Two doors of the panel have a honeycomb window, 305 × 141 mm, through which the operator checks the gear inside. We need the clear pane that closes it from within.

It lies on a steel seat, 2 mm thick, on the door's inner face. The seat measures 365 × 200 mm and has an opening of 309 × 145. Four M5 studs stand on it, 130 mm either side of the window's centre and 86 above and below, and rise 13 mm from the seat. A 2 mm steel frame of the same outline and nuts 4.7 mm high clamp the pane.

An internal arc can press the pane outward with an estimated 0.3 bar, and it must not splinter towards the operator. Allow for temperature changes of 40 K. At two a panel, that makes 3,000 a year.

Splinters rule out ordinary glass, so the pane is polycarbonate, routed from 5 mm sheet.

Taken as a strip across the 145 mm opening, it sees 0.75 × 0.03 × 145² / 5² = 19 MPa at 0.3 bar, against a yield point near 60. It also bows on to the honeycomb, only 2 mm in front, which then supports it. Pane, frame and nut take 11.7 of the studs' 13 mm.

The outline, 365 × 200 mm with 8 mm corners, follows the seat and gives about 28 mm of clamped edge all round.

The stud holes are 7 mm for M5. Polycarbonate grows about 0.053 mm per metre and kelvin more than steel: over 260 mm and 40 K that is 0.55 mm between the holes. With 1 mm of play round each stud, the pane can move without being stressed at its holes.

CAD program (OpenSCAD, mm):

```openscad
// Pane.

$fn = 96;

eps = 0.01;

PANE = [365, 200];
PANE_T = 5;
PANE_R = 8;
PANE_HOLE = 7;
PANE_STUDS = [for (x = [-130, 130], y = [-86, 86]) [x, y]];

// Rounded rectangle, centred on the origin.
module pad(size, radius, height) {
    linear_extrude(height)
        offset(r = radius)
            square([size[0] - 2 * radius, size[1] - 2 * radius], center = true);
}

difference() {
    pad(PANE, PANE_R, PANE_T);
    for (p = PANE_STUDS)
        translate([p[0], p[1], -eps])
            cylinder(d = PANE_HOLE, h = PANE_T + 2 * eps);
}
```
